- Closes the opening through which a camera is fitted into its round, tilting housing. It comes off whenever the camera is serviced.
- Housing: 32 mm across outside, 29.6 mm inside. The opening is a slice cut off parallel to the axis, 9.5 mm from it, and 32.2 mm long.
- Screw point: on the housing's centre line, 4.5 mm from one end of the opening, level with the cut. It takes one 2.2 x 6.5 mm tapping screw with a head 4.2 mm across and 1.8 mm high, in up to 6 mm of material.
- The outside should continue the housing's round, as the machine works close to walls.
- Load: handling and light knocks only. Splashes and grit outside.
- Both pieces are painted.
- 25 a year.

The hatch is the missing slice of a tube, so it takes the tube's own 32 mm outside and a 1.2 mm wall. Its long edges rest on the cut faces of the housing. It is 31.6 mm long, which leaves 0.3 mm at each end for paint and printing scatter.

One screw is enough for handling loads. It stands in a 7 mm boss that reaches down to the cut, so tightening it presses on solid material and does not bend the thin shell. The head seats 1.7 mm above the cut and lies wholly inside the round. That leaves 4.8 mm of the tapping screw in the housing.

As drawn, the hatch does not keep splashes and fine grit out: the 0.3 mm gaps at its ends open straight into the housing, and its long edges only butt against the cut. Thin waterproof tape, about 0.1 mm, must go over the whole seam and the screw's recess once the hatch is on, with new tape after each service. It follows the round.

I print it in PA12 and paint it together with the housing, so that the colours match.

The model, in FreeCAD:

```python
"""Barrel hatch. Opposite the lens; with the lens turned up, the camera comes out here.

The origin is on the housing's axis, 10.2 mm in from the opening's end away from the screw; x runs along the axis toward the screw, y out through the opening.
"""

import math

import FreeCAD as App
import Part
from FreeCAD import Vector

M2_PRINTED = 2.4
PLAY = 0.3  # a side, between printed faces
BARREL_R = 16
BARREL_WALL = 1.2
HATCH_X, HATCH_Y, HATCH_SCREW, HATCH_SEAT = (-10.2, 22), 9.5, 17.5, 1.7
UP = Vector(0, 1, 0)

x0 = HATCH_X[0] + PLAY
inner_r = BARREL_R - BARREL_WALL
outer_z = math.sqrt(BARREL_R**2 - HATCH_Y**2)
inner_z = math.sqrt(inner_r**2 - HATCH_Y**2)

a = Vector(x0, HATCH_Y, -outer_z)
b = Vector(x0, HATCH_Y, outer_z)
c = Vector(x0, HATCH_Y, inner_z)
d = Vector(x0, HATCH_Y, -inner_z)
profile = Part.Wire([
    Part.Arc(a, Vector(x0, BARREL_R, 0), b).toShape(),
    Part.LineSegment(b, c).toShape(),
    Part.Arc(c, Vector(x0, inner_r, 0), d).toShape(),
    Part.LineSegment(d, a).toShape(),
])
hatch = Part.Face(profile).extrude(Vector(HATCH_X[1] - HATCH_X[0] - 2 * PLAY, 0, 0))

screw = Vector(HATCH_SCREW, HATCH_Y, 0)
hatch = hatch.fuse(Part.makeCylinder(3.5, BARREL_R - HATCH_Y - 0.7, screw, UP))
hatch = hatch.cut(Part.makeCylinder(M2_PRINTED / 2, HATCH_SEAT, screw, UP))
hatch = hatch.cut(Part.makeCylinder(2.4, 10, screw + UP * HATCH_SEAT, UP))

result = hatch.removeSplitter()
Part.show(result)
```
